Twenty thousand a year of this wheel take the drive from a servo motor's steel pinion, which has 10 teeth of module 0.3, 20° pressure angle and +0.4 shift, and turns at up to 25,800 rpm, 9 mm away; the wheel reduces that by 5. It passes 65 mN m at stall to a steel pinion on its own axis, whose 12 teeth of module 0.3 and +0.4 shift are turned down to 3.84 mm across over the lowest 1.0. Measured from the underside of that pinion, which rests on a bush and can rise by 0.15, a motor's face lies at -0.3, the bush's boss at -0.2 and another wheel at +1.3, and a fixed pedestal comes within 7.93 of the axis; the motor sits in one moulding and the wheel's axle spans two, so the distance between axes varies a little.

At 5 : 1 from 10 teeth the wheel has 50, with a shift of -0.4 to suit the 9 mm distance. Its tips reach 7.68, which clears the pedestal by 0.25.

The load is light: 14.2 mN m / 1.5 mm = 9.5 N. On a width of 1.0, with a form factor of about 0.3 for teeth that the shift and the thinning leave slender, that bends the teeth with 105 MPa. Brass carries it, runs well on steel at this speed, and cuts cleanly. It also needs no hardening, which could warp a disc this thin. At 1.0 thick it has 0.3 of air to the motor and 0.2 to the boss, and keeps 0.15 to the other wheel when the pinion rises.

The centre is broached to the form of the pinion's turned-down teeth, but with straight sides: it is 0.02 tight at the corners, and nearly 0.05 in the middle of crests and flanks, where the brass gives way to the steel. Twelve teeth then carry the torque, which a press on a plain bore this short would leave to friction. The wheel's own teeth are cut 0.05 thin, so that the mesh still runs free when the axes come slightly close.

The model, in CadQuery:

```python
"""First wheel."""

from math import acos, cos, degrees, pi, radians, sin, tan

import cadquery as cq

PRESSURE_ANGLE, BACKLASH = 20, 0.01  # the pinion's teeth are cut this much thin
FIRST_BACKLASH = 0.05  # and the wheel's this much


class Gear:
    """An involute spur gear; shift is in modules."""

    def __init__(self, module, teeth, shift, backlash=BACKLASH):
        self.module = module
        self.teeth = teeth
        self.shift = shift
        self.backlash = backlash

    def radius(self, addendum):
        return self.module * (self.teeth / 2 + self.shift + addendum)

    @property
    def tip(self):
        return self.radius(1)

    @property
    def root(self):
        return self.radius(-1.25)

    @property
    def base(self):
        return self.module * self.teeth / 2 * cos(radians(PRESSURE_ANGLE))

    @property
    def flank_foot(self):
        return max(self.base, self.radius(-0.8))

    def half_tooth(self, r):
        """Half the angle that a tooth takes at radius r, in degrees."""
        rack, roll = radians(PRESSURE_ANGLE), acos(min(1, self.base / r))
        thickness = pi / 2 + 2 * self.shift * tan(rack) - self.backlash / self.module
        return degrees(thickness / self.teeth + tan(rack) - rack - tan(roll) + roll)


FIRST_WHEEL = Gear(0.3, 50, -0.4, FIRST_BACKLASH)
FIRST_PINION = Gear(0.3, 12, 0.4)
FIRST_WHEEL_L = 1
STUB_PRESS = 0.02


def polar(r, angle):
    return r * cos(radians(angle)), r * sin(radians(angle))


def toothed(gear):
    """A gear's outline, with round roots and one tooth on +x."""
    pitch = 360 / gear.teeth
    radii = [gear.flank_foot + (gear.tip - gear.flank_foot) * step for step in (0, 0.1, 0.35, 0.65, 1)]
    foot_angle = gear.half_tooth(radii[0])
    outline = cq.Workplane("XY").moveTo(*polar(radii[0], -foot_angle))
    for k in range(gear.teeth):
        middle = k * pitch
        rising = [polar(r, middle - gear.half_tooth(r)) for r in radii]
        falling = [polar(r, middle + gear.half_tooth(r)) for r in reversed(radii)]
        outline = (
            outline.spline(rising[1:], includeCurrent=True)
            .threePointArc(polar(gear.tip, middle), falling[0])
            .spline(falling[1:], includeCurrent=True)
            .threePointArc(polar(gear.root, middle + pitch / 2), polar(radii[0], middle + pitch - foot_angle))
        )
    return outline.close()


def stub_hole(pinion):
    """Corners of the broached hole that takes a pinion's turned-down teeth, tight on their crests and flanks."""
    pitch, foot, crest = 360 / pinion.teeth, pinion.flank_foot, pinion.radius(0) - STUB_PRESS / 2
    flank = [(r, pinion.half_tooth(r) - degrees(STUB_PRESS / 2 / r)) for r in (foot, crest)]
    side = [(pinion.radius(-1.1), flank[0][1] + pitch / 12), *flank]
    tooth = [(r, -angle) for r, angle in side] + side[::-1] + [(pinion.root, pitch / 2)]
    return [polar(r, k * pitch + angle) for k in range(pinion.teeth) for r, angle in tooth]


gear = FIRST_WHEEL
length = FIRST_WHEEL_L
carrier = FIRST_PINION

result = toothed(gear).polyline(stub_hole(carrier)).close().extrude(length)
```
